For a ball-shaped camera gimbal, design the side piece that carries the tilt motor. It should complete the ball's outline, radius 45 mm, and hold the motor on the tilt axis. All distances are from the ball's centre.

- The tilting middle band ends 24 mm out and must turn freely.
- The motor is 34 mm in diameter and lies from 28 to 44 mm out. Its outer face has four M2.5 threads on an 8 mm radius at 45°.
- The yoke's rear bar ends 25 mm out. It is 26 mm high, lies 46 to 54 mm behind, and takes 2.9 mm screws 50 mm behind, 8 mm above and below. Two 1.5 mm leads arrive in a groove at its mid-height.
- When the yoke rolls 50°, this piece passes a fixed arm, 20 mm wide, whose underside is 47 mm above the centre. From 40 mm behind, the underside slopes down, to 24 mm above the centre at 66 mm behind.

Tilt torque peaks at 0.08 N·m; shocks reach 3 g. Outdoors. 100 a year.

A thin dome, a motor cup and a fixing lug in one piece suit powder printing in PA12, dyed black.

The inner face lies 25 mm out, 1 mm from the turning band. The dome is 2 mm thick. The motor ends almost at the ball's surface, so a round boss, 39 mm in diameter, carries on out to 49 mm. Its bore is 34.6 mm, which leaves a 2.2 mm wall. The end wall is 5 mm thick, with the screw heads sunk so that each clamps 2.5 mm of nylon. With the boss this slim, it passes the arm with about 3 mm to spare at 50° of roll; the dome passes 2 mm under the arm.

A lug 7 mm thick and 26 mm high runs back to the bar and takes its two screws. At 50° of roll its upper rear corner comes closest to the arm, about 1.4 mm from the sloping underside. A groove in the lug's inner face, 5.4 × 5 mm, leads the wires forward to the motor, clear of the moving band.

The part in CadQuery (millimetres):

```python
"""Motor cheek."""

import cadquery as cq

BALL_R = 45
BALL_WALL = 2
HEAD_HALF = 24
SMALL_MOTOR = (34, 16)
GIMBAL_SCREW_R = 8
BRIDGE_Y = (46, 54)
BRIDGE_H = 26
CHEEK_GAP = 1
LUG_T = 7
TILT_HUB = 28
TILT_BOSS = (39, 49)
LEAD_GROOVE = (5.4, 5)
CLEAR = {2.2: 2.5, 2.5: 2.9, 2.9: 3.3, 3: 3.4, 4: 4.5}  # clearance holes by screw

CHEEK_X = HEAD_HALF + CHEEK_GAP
CHEEK_SCREWS = [(sum(BRIDGE_Y) / 2, z) for z in (-8, 8)]


def across(x):
    """A workplane square to the X axis, with Y and Z as its own axes."""
    return cq.Workplane("YZ", origin=(x, 0, 0))


def ball(r):
    return cq.Workplane("XY").sphere(r).rotate((0, 0, 0), (0, 1, 0), 90)


def cheek(boss):
    """One side of the ball, with its boss and the lug that screws to the bridge."""
    cap = ball(BALL_R).intersect(across(-CHEEK_X).rect(120, 120).extrude(-(60 - CHEEK_X)))
    lug = (
        across(-CHEEK_X)
        .moveTo((20 + BRIDGE_Y[1]) / 2, 0)
        .rect(BRIDGE_Y[1] - 20, BRIDGE_H)
        .extrude(-LUG_T)
    )
    hub = across(-30).circle(boss[0] / 2).extrude(-(boss[1] - 30)).faces("<X").chamfer(1)
    groove_end = BRIDGE_Y[0] + LEAD_GROOVE[1]
    groove = (
        across(-CHEEK_X)
        .moveTo((20 + groove_end) / 2, 0)
        .rect(groove_end - 20, LEAD_GROOVE[0])
        .extrude(-LEAD_GROOVE[1])
    )
    screws = across(-CHEEK_X).pushPoints(CHEEK_SCREWS).circle(CLEAR[2.9] / 2).extrude(-LUG_T)
    return cap.union(lug).union(hub).cut(ball(BALL_R - BALL_WALL)).cut(groove).cut(screws)


seat = TILT_HUB + SMALL_MOTOR[1]
motor = across(0).circle((SMALL_MOTOR[0] + 0.6) / 2).extrude(-seat)
screw_holes = across(-seat).polarArray(GIMBAL_SCREW_R, 45, 360, 4).circle(CLEAR[2.5] / 2).extrude(-10)
screw_heads = across(-seat - 2.5).polarArray(GIMBAL_SCREW_R, 45, 360, 4).circle(5 / 2).extrude(-10)

result = cheek(TILT_BOSS).cut(motor).cut(screw_holes).cut(screw_heads)
```
